Design the outer bone of a prosthetic little finger. It also houses the spring that cushions the finger's tendon. Datum: the joint pin, z toward the tip, y toward the back.

- The joint is a 3 mm pin in a fork with 10.8 mm between lugs of 4.8 mm radius, bending 0 to 90°. On the pin sits a sleeve 4.6 × 5.4 mm. A rubber strap 5.5 × 2 mm hooks its 9.5 × 3.5 mm head at z = 8.4.
- Two 0.5 mm tendon strands enter at y = −4.8 and turn round a 2.5 × 10 mm steel pin at y = −2.8, z = 27.75. This pin slides 5.5 mm toward the joint.
- Under it stands a spring, 7.8 mm across and 17.5 mm long, pressing with 18 to 54 N.
- A snap-in lid, 10.2 mm wide, closes the back from z = 12.5 to 29.9, down to y = −1.45. Its two catches, 7 mm long at the joint end, stand out 0.4 mm, with their shoulders at y = −0.15.

The finger is 14.2 mm wide and about 38 mm long beyond the pin. Yearly need: 20.

Pin and spring can't come in along the tendon's way, so the back is open from z = 9 to 30 and everything drops in there. From z = 12.4 up the window is 10.4 mm wide and leaves up to 1.9 mm of wall on each side; at the catch pockets 1.4 mm remain.

The spring stands in a trough 8.2 mm wide on a seat at z = 9, fed by a 3 mm tendon slot. The turning pin runs in a guide 2.7 mm high and 8 mm long. For a 2.5 mm pin that gives the 5.5 mm stroke, and the guide's ends are its stops.

The joint end is a tongue 10.4 mm wide with 4.8 mm lugs and a 3.07 mm hole, free on the pin. Its palm-side face slopes at 45°, half of the travel.

The outer end leans 22° toward the palm, so the pad meets what the finger closes on. It is printed in PETG on its side, so that the layers run along the bone and round the lugs; the pin hole is reamed.

CAD program (CadQuery, mm):

```python
"""Little fingertip."""

import math
import cadquery as cq

BARB = 0.4
PLAY = 0.2
SNUG = 0.1
PIN_FIT = 0.99  # a pin's reamed hole, as a share of the pin
FINGER_WIDTH = 14.2
SHORT_TIP = (17.4, 24.6, 29.5)
JOINT_R = 8.3
TIP_R = 8
TIP_FLAT = 6
SEAM = 0.25
TIP_SECTIONS = [(0, 23, 8.6), (-1.2, -6, 8.1), (-3, 22, TIP_R)]  # y, lean and radius at the three heights of SHORT_TIP
FLEXION = 90
CRESCENT_Y = 0.8
LUG_R = 4.8
LUG_PLAY = 0.3
LUG_ROOM, LUG_SPLIT, LUG_GAP = LUG_R + LUG_PLAY, 5.4, 0.2
JOINT_PIN, JOINT_BORE = (3, 14), 3.07  # the pin is tight in the fork, and the tongue turns on it
POCKET_WIDTH, POCKET_Z = 5.8, 4.6
SLEEVE_D = 4.6
LINK_THICK = 2
LINK_HEAD = (3.5, 9.5)
LINK_SHOULDER, LINK_POCKET, LINK_LIP = 8.4, 4, 0.8  # its heads hook behind shoulders, under lips
TENDON_D = 0.5
CHANNEL = (3, 1.2)
MOUTH_R = 3
SECOND_ARM = 4.8
TURN_PIN, TURN_Y, TURN_STROKE = (2.5, 10), -2.8, 5.5  # in each tip the tendon turns back round a sliding pin, which doubles its pull
SPRING_D = 7.8
SPRING_LENGTH = 17.5
SPRING_Z = 9
TURN_Z, TURN_SLOT = SPRING_Z + SPRING_LENGTH + TURN_PIN[0] / 2, TURN_PIN[0] + PLAY
NAIL_Z, NAIL_WIDTH = (LINK_SHOULDER + LINK_POCKET, 30), TURN_PIN[1] + PLAY  # a nail shuts the window through which pin, spring and tendon go in
NAIL_Y = TURN_Y + TURN_SLOT / 2
NAIL_TAB = (6, 7)


def spot(place, x=0, y=0, z=0):
    """A point of a frame, in the frame that carries it."""
    return cq.Vector(*(place * cq.Location((x, y, z))).toTuple()[0])


def polar(radius, degrees):
    return radius * math.cos(math.radians(degrees)), radius * math.sin(math.radians(degrees))


def ring(bore, outside, width):
    return cq.Workplane("XY").circle(outside / 2).circle(bore / 2).extrude(width)


def block(xs, ys, zs):
    """A box between two values on each axis."""
    size = [high - low for low, high in (xs, ys, zs)]
    return cq.Workplane("XY").box(*size, centered=False).translate((xs[0], ys[0], zs[0]))


def either_side(width):
    return -width / 2, width / 2


def joint_cut(side, radius, arm, flexion=FLEXION, lug=LUG_R):
    """What a joint at the origin takes from a phalanx: side 1 leaves the tongue above it, side -1 the fork below it. Its faces meet at 0 and at flexion."""
    far = 13
    # crescents relieve the corners of the notch
    apex = radius + CRESCENT_Y - 0.1
    crescents = (
        cq.Workplane(cq.Plane(origin=(0, CRESCENT_Y, 0), xDir=(*polar(1, -155), 0), normal=(*polar(1, 115), 0)))
        .polyline([(apex + 0.25, side * (radius + 1.2)), (apex - 1.5, side * (radius - 5.8)), (far + 2, side * (radius - 5.8))])
        .close()
        .revolve(130, (0, 0), (0, 1))
    )
    cut = (
        cq.Workplane("YZ")
        .polyline([(0, 0), (far, 0), (far, -side * 6), (-far, -side * 6), (-far, side * far * notch_slope(flexion))])
        .close()
        .extrude(far, both=True)
        .union(crescents)
        .cut(cq.Workplane("YZ").circle(lug).extrude(far, both=True))
    )
    near, away = (LUG_SPLIT - LUG_GAP, far) if side > 0 else (0, LUG_SPLIT)
    for x in (near, -away):  # room for the other's lugs
        cut = cut.union(cq.Workplane("YZ", origin=(x, 0, 0)).circle(lug + LUG_PLAY).extrude(away - near))
    bore = JOINT_BORE if side > 0 else JOINT_PIN[0] * PIN_FIT
    cut = (
        cut.union(cq.Workplane("YZ").circle(bore / 2).extrude(far, both=True))
        .union(cq.Workplane("XY").box(POCKET_WIDTH, 2 * far, 2 * POCKET_Z))
        .union(cq.Workplane("YZ").circle(lug + LUG_PLAY).extrude(POCKET_WIDTH / 2, both=True))
    )
    # the tendon's mouth
    y, z = -mouth(arm), side * mouth(arm) * notch_slope(flexion)
    flare = (
        cq.Workplane("YZ")
        .polyline([(y, 0), (-arm, 0), (-arm, z), (y, z)])
        .close()
        .extrude(CHANNEL[0] / 2, both=True)
        .cut(cq.Workplane("YZ").center(y, z).circle(MOUTH_R).extrude(CHANNEL[0], both=True))
    )
    # The link's slot and the pocket for its head, open to the back
    floor, head, width = SLEEVE_D / 2, sorted((side * LINK_SHOULDER, side * (LINK_SHOULDER + LINK_POCKET))), LINK_HEAD[1] + 0.3
    return (
        cut.union(flare)
        .union(block(either_side(POCKET_WIDTH), (floor, far), either_side(2 * LINK_SHOULDER)))
        .union(block(either_side(width), (floor, floor + LINK_THICK + PLAY), head))
        .union(block(either_side(width - 2 * LINK_LIP), (floor, far), head))
    )


def notch_slope(flexion):
    return math.tan(math.radians(flexion / 2))


def mouth(arm):
    """How far from a joint the tendon's channel begins to flare."""
    return arm + TENDON_D / 2 + MOUTH_R


def flats():
    return cq.Workplane("XY").box(FINGER_WIDTH, 60, 200)


def channel(z, arm):
    """Section of the tendon's way along the palm side; the tendon bears on its outer wall."""
    return cq.Workplane("XY", origin=(0, 0, z)).center(0, -arm - TENDON_D / 2 + CHANNEL[1] / 2).rect(*CHANNEL)


def tip_dome(radius):
    """A round fingertip on z = 0 that ends in a small flat."""
    top = math.sqrt(radius ** 2 - (TIP_FLAT / 2) ** 2)
    middle = polar(radius, math.degrees(math.atan2(top, TIP_FLAT / 2)) / 2)
    return (
        cq.Workplane("XZ")
        .moveTo(0, 0)
        .lineTo(radius, 0)
        .threePointArc(middle, (TIP_FLAT / 2, top))
        .lineTo(TIP_FLAT / 2 - 0.1, top)
        .lineTo(TIP_FLAT / 2 - 0.1, top - SEAM)
        .lineTo(0, top - SEAM)
        .close()
        .revolve(360, (0, 0), (0, 1))
    )


def crease(radius):
    """A fine seam round a tip, on z = 0."""
    return ring(2 * (radius - SEAM), 2 * radius + 1, 2 * SEAM).translate((0, 0, -SEAM))


def spring_room(arm):
    """In a tip: the strands' way to the spring, its trough, the turning pin's guide, and the nail's window with two catches."""
    back, width = 13, either_side(NAIL_WIDTH + 2 * SNUG)
    spring_width = SPRING_D + 2 * PLAY
    trough = (
        cq.Workplane("XY", origin=(0, TURN_Y + back / 2, SPRING_Z))
        .slot2D(back + spring_width, spring_width, 90)
        .extrude(NAIL_Z[1] - SPRING_Z)
    )
    return (
        channel(0, arm)
        .extrude(SPRING_Z)
        .union(trough)
        .union(block(width, (NAIL_Y - TURN_SLOT, NAIL_Y), (TURN_Z - TURN_STROKE - TURN_PIN[0] / 2, TURN_Z + TURN_PIN[0] / 2)))
        .union(block(width, (NAIL_Y, back), NAIL_Z))
        .union(block(either_side(NAIL_WIDTH + 2 * (BARB + PLAY)), (NAIL_Y, NAIL_Y + 1.4), (NAIL_Z[0], NAIL_Z[0] + NAIL_TAB[1] + PLAY)))
    )


def tip_body(heights):
    """A fingertip's outside, with its seams."""
    places = [cq.Location((0, y, z), (1, 0, 0), lean) for z, (y, lean, _) in zip(heights, TIP_SECTIONS)]
    origin, up = cq.Vector(0, 0, 0), cq.Vector(0, 0, 1)
    sections = [cq.Wire.makeCircle(JOINT_R, cq.Vector(0, 0, -LUG_ROOM), up)]
    for place, (_, _, radius) in zip(places, TIP_SECTIONS):
        sections.append(cq.Wire.makeCircle(radius, origin, up).moved(place))
    body = (
        cq.Workplane(obj=cq.Solid.makeLoft(sections, True))
        .union(cq.Workplane(obj=tip_dome(TIP_R).val().moved(places[-1])))
        .intersect(flats())
    )
    for place, (_, _, radius) in zip(places, TIP_SECTIONS):
        body = body.cut(cq.Workplane(obj=crease(radius).val().moved(place)))
    fold, pad = spot(places[1], y=-TIP_SECTIONS[1][2]), spot(places[2], y=-TIP_R)
    seam = (  # the seam across the fold
        cq.Workplane("YZ")
        .polyline([(fold.y + 0.5, fold.z), (pad.y + 0.5, pad.z), (pad.y - 1, pad.z), (pad.y - 1, fold.z)])
        .close()
        .extrude(0.3, both=True)
    )
    return body.cut(seam)


heights = SHORT_TIP

phalanx = (
    tip_body(heights)
    .cut(joint_cut(1, JOINT_R - 0.15, SECOND_ARM))
    .cut(spring_room(SECOND_ARM))
)

result = phalanx
```
